It closes a greased gear stage and carries the motor. Datum: the gear's axis and output-side face, z = 0; the motor is at negative z, toward 0°.

- Seat: bore Ø264 H8, face at z −12, M8 threads on Ø282 every 45° except 0°
- Gear: Ø169.2, z −16 to 0; bearing 80 × 100 × 10 at z −30 to −20
- Ø60 tube through the middle, with a seal 60 × 80 × 8
- Pinion: Ø42.3, 102.75 off the axis, centres held within 0.03
- Motor, 12 kg: 130 square flange at z −55, pilot Ø110 × 6, four M8 on Ø145
- O-rings 259 × 3 to the seat, 110 × 2 under the motor
- M10×1 grease nipple, 75 from the axis at 180°
- Two M10 insulator studs on Ø200 at ±140°
- Tooth force up to 1.5 kN

It must draw off squarely for service. 200 a year.

Gear bearing and motor pilot set the gears' centres, so both belong in one solid piece. I mill it from a flame-cut S235 blank; 200 a year of a plain block with round pockets don't call for a casting.

The body is a Ø298 disc, 43 thick. The motor's pilot reaches 158 from the axis, past the disc's 149, so a 136 mm square lobe carries it. Seven M8 screws hold the housing.

From the gear side come a Ø180 gear room and the Ø100 bearing seat; from the motor side the seal's seat, the pilot and an O-ring recess. Two Ø10 holes, reamed with the bearing seat, place the block on pins when it is turned over. That keeps the centres within 0.03.

The spigot is 0.3 under its bore: the bearing does the centring, and the spigot only leads in and carries the O-ring. Two M8 jacking threads push the housing off.

CAD program (FreeCAD, mm):

```python
"""Gear housing."""

import FreeCAD as App
import Part
from FreeCAD import Vector
from math import atan2, cos, degrees, radians, sin, sqrt, tan

PITCH = {6: 1, 8: 1.25, 10: 1.5, 12: 1.75, 16: 2, 20: 2.5}  # ISO 261 coarse
CLEAR = {6: 6.6, 8: 9, 10: 11, 12: 13.5, 16: 17.5}  # ISO 273 medium
TAP_DRILL = {6: 5, 8: 6.8, 10: 8.5, 12: 10.2, 16: 14, 20: 17.5}
DRILL_POINT, JIG_DRILL_POINT = 140, 118
LEAD_IN = 0.5
DOWEL_D = 10
TOOLING_D = 13
TOOLING_SUNK = 5


def polar(radius, angle):
    return radius * cos(radians(angle)), radius * sin(radians(angle))


def circle_of(diameter, angles):
    return [polar(diameter / 2, a) for a in angles]


def spaced(count, first=0):
    return [first + 360 * k / count for k in range(count)]


def shifted(spots, dx, dy=0):
    return [(x + dx, y + dy) for x, y in spots]


O_GROOVE_W = 4
O_GROOVE_DEEP = 2.3
THIN_GROOVE = (2.7, 1.5)
MODULE = 1.5
GEAR_TEETH = 112
PINION_TEETH = 25
MOTOR_OFFSET = MODULE * (GEAR_TEETH + PINION_TEETH) / 2
GEAR_SHOULDER_Z = -20
BEARING_OD = 100
TUBE_SEAL_OD = 80
HOUSING_D, HOUSING_T, HOUSING_Z, HOUSING_SPIGOT_D, HOUSING_SPIGOT_L = 298, 43, -12, 264, 18
HOUSING_BACK = HOUSING_Z - HOUSING_T
HOUSING_PLAY = 0.3  # the housing centres itself on the gear's bearing; its spigot leads it on before bearing and O-ring meet
HOUSING_LOBE, HOUSING_LOBE_R, HOUSING_BLEND = 136, 12, 15
HOUSING_CIRCLE, HOUSING_THREAD = 282, 16
HOUSING_BOLTS, HOUSING_TOOLING = circle_of(HOUSING_CIRCLE, spaced(8)[1:]), circle_of(HOUSING_CIRCLE, (67.5, 157.5, -157.5, -67.5))
JACKING_HOLES = circle_of(HOUSING_CIRCLE, spaced(2, 101))  # M8, to carry the housing and to push it off squarely
HOUSING_PINS, HOUSING_PIN_DEEP = circle_of(222, spaced(2, 90)), 10  # reamed with the bearing seat; they place the blank for the motor's pilot
TERMINALS = circle_of(200, (140, -140))  # M10, for the welding return's insulators on the table drive
GEAR_ROOM_D, PINION_ROOM_D, HOUSING_LAND_D = 180, 48, 68
BEARING_SEAT_DEEP, SEAL_SEAT_DEEP = 10.5, 8.5
GREASE_INLET = (-75, 0)
GREASE_D = 10
GREASE_PITCH = 1
GREASE_THREAD = 11
MOTOR_PILOT_D = 110
MOTOR_PILOT_L = 6
MOTOR_BOLTS, MOTOR_GLAND_D = circle_of(145, spaced(4, 45)), MOTOR_PILOT_D + 2 * THIN_GROOVE[0]


def drill(part, spots, d, top, depth):
    """Plain holes, down from a height."""
    return part.cut([Part.makeCylinder(d / 2, depth, Vector(x, y, top - depth)) for x, y in spots])


def sink(part, hole, spots, face=0, upward=False):
    """The same turned hole at each spot."""
    turn = App.Rotation(Vector(1, 0, 0), 180 if upward else 0)
    return part.cut([hole.transformed(App.Placement(Vector(x, y, face), turn).toMatrix()) for x, y in spots])


def dowel_holes(part, spots, d, face, depth, upward=False):
    """Reamed holes with a lead-in, and the drill's point beyond them."""
    point = d / 2 / tan(radians(DRILL_POINT / 2))
    hole = turned((0, 0), (d / 2 + LEAD_IN, 0), (d / 2, -LEAD_IN), (d / 2, -depth - LEAD_IN), (0, -depth - LEAD_IN - point))
    return sink(part, hole, spots, face, upward)


def drilled_depth(thread, depth):
    return depth + 3 * PITCH[thread]


def tap(part, spots, thread, face, depth, upward=False):
    """Blind threads, with the tap drill's hole and point beyond them."""
    core, deep = TAP_DRILL[thread] / 2, drilled_depth(thread, depth)
    point = core / tan(radians(DRILL_POINT / 2))
    hole = turned((0, 0), (thread / 2, 0), (thread / 2, -depth), (core, -depth), (core, -deep), (0, -deep - point))
    return sink(part, hole, spots, face, upward)


def tooling_holes(part, spots, top, bottom, d=TOOLING_D):
    sunk, r = TOOLING_SUNK, CLEAR[6] / 2
    floor = sunk + (d / 2 - r) / tan(radians(JIG_DRILL_POINT / 2))
    corners = [(0, top), (d / 2, top), (d / 2, top - sunk), (r, top - floor), (r, bottom + floor), (d / 2, bottom + sunk), (d / 2, bottom), (0, bottom)]
    return sink(part, turned(*corners), spots)


def turned(*corners):
    """A round piece, from half its section as (radius, height) corners."""
    points = [Vector(r, 0, z) for r, z in corners]
    half = Part.Face(Part.makePolygon(points + points[:1]))
    return half.revolve(Vector(0, 0, 0), Vector(0, 0, 1), 360)


def rims(part, d, z):
    """The round edge of that diameter at that height."""
    return [e for e in part.Edges if isinstance(e.Curve, Part.Circle) and abs(e.Curve.Radius - d / 2) < 0.001 and abs(e.Curve.Center.z - z) < 0.001]


HOUSING_TOP = HOUSING_Z + HOUSING_SPIGOT_L
HOUSING_GROOVE_Z = HOUSING_Z + 5


def housing_outline(z):
    r, half = HOUSING_D / 2, HOUSING_LOBE / 2
    right = MOTOR_OFFSET + half
    corner_x, corner_y = right - HOUSING_LOBE_R, half - HOUSING_LOBE_R
    blend_y = half + HOUSING_BLEND
    blend_x = sqrt((r + HOUSING_BLEND) ** 2 - blend_y ** 2)
    angle = degrees(atan2(blend_y, blend_x))
    start_x, start_y = polar(r, angle)
    blend_dx, blend_dy = polar(HOUSING_BLEND, (angle + 180 + 270) / 2)
    corner_dx, corner_dy = polar(HOUSING_LOBE_R, 45)

    def flank(side):
        """Blend, straight and corner, from the round body to the lobe's end."""
        blend_end = Vector(blend_x, side * half, z)
        corner_start = Vector(corner_x, side * half, z)
        return [
            Part.Arc(Vector(start_x, side * start_y, z), Vector(blend_x + blend_dx, side * (blend_y + blend_dy), z), blend_end).toShape(),
            Part.LineSegment(blend_end, corner_start).toShape(),
            Part.Arc(corner_start, Vector(corner_x + corner_dx, side * (corner_y + corner_dy), z), Vector(right, side * corner_y, z)).toShape(),
        ]

    body = Part.Arc(Vector(start_x, start_y, z), Vector(-r, 0, z), Vector(start_x, -start_y, z)).toShape()
    end = Part.LineSegment(Vector(right, -corner_y, z), Vector(right, corner_y, z)).toShape()
    return Part.Face(Part.Wire([body] + flank(-1) + [end] + flank(1)[::-1]))


spigot_d = HOUSING_SPIGOT_D - HOUSING_PLAY
motor = [(MOTOR_OFFSET, 0)]

housing = housing_outline(HOUSING_BACK).extrude(Vector(0, 0, HOUSING_T))
housing = housing.fuse(Part.makeCylinder(spigot_d / 2, HOUSING_SPIGOT_L, Vector(0, 0, HOUSING_Z))).removeSplitter()
housing = housing.makeChamfer(LEAD_IN, rims(housing, spigot_d, HOUSING_TOP))

groove_base = Vector(0, 0, HOUSING_GROOVE_Z - O_GROOVE_W / 2)
groove = Part.makeCylinder(spigot_d / 2 + O_GROOVE_DEEP, O_GROOVE_W, groove_base)
groove = groove.cut(Part.makeCylinder(spigot_d / 2 - O_GROOVE_DEEP, O_GROOVE_W, groove_base))
housing = housing.cut(groove)

housing = drill(housing, [(0, 0)], GEAR_ROOM_D, HOUSING_TOP, HOUSING_TOP - GEAR_SHOULDER_Z)
housing = drill(housing, [(0, 0)], BEARING_OD, GEAR_SHOULDER_Z, BEARING_SEAT_DEEP)
housing = drill(housing, [(0, 0)], HOUSING_LAND_D, 0, -HOUSING_BACK)
housing = drill(housing, [(0, 0)], TUBE_SEAL_OD, HOUSING_BACK + SEAL_SEAT_DEEP, SEAL_SEAT_DEEP)
housing = drill(housing, motor, PINION_ROOM_D, HOUSING_TOP, HOUSING_TOP - HOUSING_BACK)
housing = drill(housing, motor, MOTOR_PILOT_D, HOUSING_BACK + MOTOR_PILOT_L + 0.5, HOUSING_T)
housing = drill(housing, motor, MOTOR_GLAND_D, HOUSING_BACK + THIN_GROOVE[1], HOUSING_T)
housing = housing.makeChamfer(LEAD_IN, rims(housing, BEARING_OD, GEAR_SHOULDER_Z) + rims(housing, TUBE_SEAL_OD, HOUSING_BACK) + rims(housing, MOTOR_PILOT_D, HOUSING_BACK + THIN_GROOVE[1]))
housing = drill(housing, HOUSING_BOLTS, CLEAR[8], HOUSING_Z, HOUSING_T)
housing = tap(housing, shifted(MOTOR_BOLTS, MOTOR_OFFSET), 8, HOUSING_BACK, HOUSING_THREAD, upward=True)
housing = tap(housing, TERMINALS, 10, HOUSING_BACK, HOUSING_THREAD, upward=True)
housing = drill(housing, JACKING_HOLES, 8, HOUSING_Z, HOUSING_T)
housing = drill(housing, JACKING_HOLES, CLEAR[8], HOUSING_Z, HOUSING_T - HOUSING_THREAD)
housing = dowel_holes(housing, HOUSING_PINS, DOWEL_D, HOUSING_TOP, HOUSING_PIN_DEEP)
housing = drill(housing, [GREASE_INLET], GREASE_D - GREASE_PITCH, GEAR_SHOULDER_Z, HOUSING_T)
housing = drill(housing, [GREASE_INLET], GREASE_D, HOUSING_BACK + GREASE_THREAD, GREASE_THREAD)
housing = tooling_holes(housing, HOUSING_TOOLING, HOUSING_Z, HOUSING_BACK)

result = housing
Part.show(result)
```
